In the nose of a sample tray's arm, this part rides 40 mm up and down and holds a vial by its 11 mm crimp cap, 5 mm high over an 8.5 mm neck, against a sprung jaw. From the vial's axis and the cap's underside, x pointing outward, a 3.5 × 1 mm steel lead screw stands at (-1.5, 9) mm and 3.94 mm guide pins at (-15, 15.5) and (-15, -4.5); the jaw, 10 mm wide, pivots on a 1.5 mm pin at x = -8.1, 12 mm up, is pushed by a 4 mm spring 19.5 mm up, and may close 7° when empty; a light gate at y = 8.2 senses the top position, where a shelf 26.5 mm up stops the part. Neighbouring caps begin at x = ±9.5, and rows leave a 13.4 mm lane below 9 mm up; the vial must stay up unpowered and land within 0.5 mm, 5.9 N may push it sideways, and 3,000 are built yearly.

Nut, slide and fixed jaw must keep their places to each other, so they are one moulding. In acetal on steel, the screw's lead angle of about 6° is below the friction angle of about 9°, so the vial stays up without power.

One guide is 12.5 mm long and steers. Its 0.06 mm of play lets the cap swing about 0.09 mm each way; the 0.5 mm is to be tested. The second, short bore is 4.1 mm and just stops rotation. Bores and thread are cut in one jig.

The fixed jaw is 10 mm wide to go down the lane, and ends at x = 8 mm, short of the next cap. A flat backs the cap, a ledge reaches about 0.9 mm under it, short of the neck, and bevelled sides let it in.

Two cheeks hold the pivot pin and end 9.2 mm up, over the neighbouring vials. A spigot seats the spring, a block stops the empty jaw, and a vane enters the gate.

CAD program (build123d, mm):

```python
"""Carriage, about the vial's axis; z = 0 lies 19.5 mm above the cap's underside."""

import math
from build123d import *

SHELF_Z = 55
VIAL_X, VIAL_Y, LEAD_X, LEAD_Y, PIN_X, PIN_Y = 199, -5.5, 197.5, 3.5, 184, 10
LEAD_D = 3.5
LEAD = 1
PIN_D = 4
CARRIAGE_Z, CARRIAGE_H, NUT_TOP, VANE_X, VANE_TOP, VANE_T = 48, 5.5, 4, -16, 4.5, 1.2
CRIMP_R = 5.5
JAW_W = 10
JAW_T = 2
JAW_CLOSE = 7
VEE_ANGLE = 25
PIVOT_Z = -7.5
LEDGE_Z = -19.5
LEDGE_T = 1.2
ANVIL_IN, ANVIL_OUT, ANVIL_H, CHEEK_IN, CHEEK_OUT, CHEEK_H, BAR_X = 4.4, 8, 8, 5.2, 7.4, 10.3, (-12.8, -10.5)
JAW_X = -CRIMP_R / math.cos(math.radians(VEE_ANGLE)) - JAW_T
GATES = [(2.7, 21.5), (-4, 21.5)]  # for the lift's home and the jaw


def tan(degrees):
    return math.tan(math.radians(degrees))


def peg(d, height, draft=1):
    """A round post on z = 0 that narrows toward its free end; a negative height hangs down."""
    return Solid.make_cone(d / 2, d / 2 - abs(height) * tan(draft), abs(height), Plane(origin=(0, 0, 0), z_dir=(0, 0, height)))


def block(x0, x1, half_y, z, height, draft=1):
    """A drafted block on the x axis, rooted at z; a negative height hangs down."""
    with BuildPart() as p:
        with BuildSketch(Plane(origin=((x0 + x1) / 2, 0, z), x_dir=(1, 0, 0), z_dir=(0, 0, height))):
            Rectangle(x1 - x0, 2 * half_y)
        extrude(amount=abs(height), taper=draft)
    return p.part


PINS = [(PIN_X, PIN_Y), (PIN_X, -PIN_Y)]
NUT_AT, GUIDE_AT, EYE_AT = ((x - VIAL_X, y - VIAL_Y) for x, y in [(LEAD_X, LEAD_Y), *PINS])
CARRIAGE_BOSSES = [(NUT_AT, 7.2, NUT_TOP, LEAD_D), (GUIDE_AT, 7, SHELF_Z - CARRIAGE_Z, PIN_D), (EYE_AT, 7, 0.5, PIN_D + 0.1)]


def both_sides(*points):
    """An outline that is symmetric about the x axis."""
    return Polygon(*points, *flipped(points[::-1]), align=None)


def cap_recess():
    """The fixed jaw's flat, between its ledge and its root."""
    return Pos(CRIMP_R, 0, LEDGE_Z + ANVIL_H / 2) * Rot(0, -90, 0) * block(-ANVIL_H / 2, ANVIL_H / 2, JAW_W, 0, 60, -0.6)


def carriage_moulding():
    with BuildPart() as p:
        with GridLocations(1, CHEEK_IN + CHEEK_OUT, 1, 2):
            add(block(BAR_X[1] - 0.3, ANVIL_OUT, (CHEEK_OUT - CHEEK_IN) / 2, 0, -CHEEK_H, 0.6))
        add(block(ANVIL_OUT - 2.2, ANVIL_OUT, CHEEK_OUT, 0, -CHEEK_H, 0.6))
        with Locations((0, (GUIDE_AT[1] - CHEEK_OUT) / 2)):
            add(block(*BAR_X, (GUIDE_AT[1] + CHEEK_OUT) / 2, 0, -CARRIAGE_H, 0.6))
        # the fixed jaw, with a lead-in at each side, and the spring's seat above it
        with BuildSketch(-Plane.XY):
            both_sides((ANVIL_OUT, JAW_W / 2), (ANVIL_IN + 1.8, JAW_W / 2), (ANVIL_IN, JAW_W / 4))
        extrude(amount=LEDGE_T - LEDGE_Z, taper=0.6)
        add(cap_recess(), mode=Mode.SUBTRACT)
        add([block(ANVIL_IN, ANVIL_OUT - 1, JAW_W / 4, 0, 2.6, 0.6), Plane.YZ.offset(ANVIL_IN + 0.1) * peg(3.1, -1.9, 5)])
        # the stop for the empty jaw, and the vane that marks the lift's home
        add(block(BAR_X[0] + 1, JAW_X + PIVOT_Z * tan(JAW_CLOSE), 1.2, 0, -2.5, 0.6))
        with Locations((0, GATES[0][0] - VIAL_Y)):
            add(block(VANE_X, BAR_X[1], VANE_T / 2, 0, VANE_TOP, 0.6))
        for place, d, top, bore in CARRIAGE_BOSSES:
            with Locations(place):
                add([peg(d, top, 0.6), peg(d, -CARRIAGE_H, 0.6)])
                add(Pos(0, 0, -CARRIAGE_H) * peg(bore - 0.2 - LEAD * (place == NUT_AT), CARRIAGE_H + top, 0.5), mode=Mode.SUBTRACT)
    return p.part


def flipped(places):
    """Points mirrored across the x axis."""
    return [(x, -y) for x, y in places]


with BuildPart() as p:
    add(carriage_moulding())
    for place, _, _, bore in CARRIAGE_BOSSES:
        with Locations(place):
            Hole(bore / 2, CHEEK_H)
    with Locations(Plane.XZ), Locations((JAW_X, PIVOT_Z)):
        Hole(0.75, CHEEK_OUT)

result = p.part
```
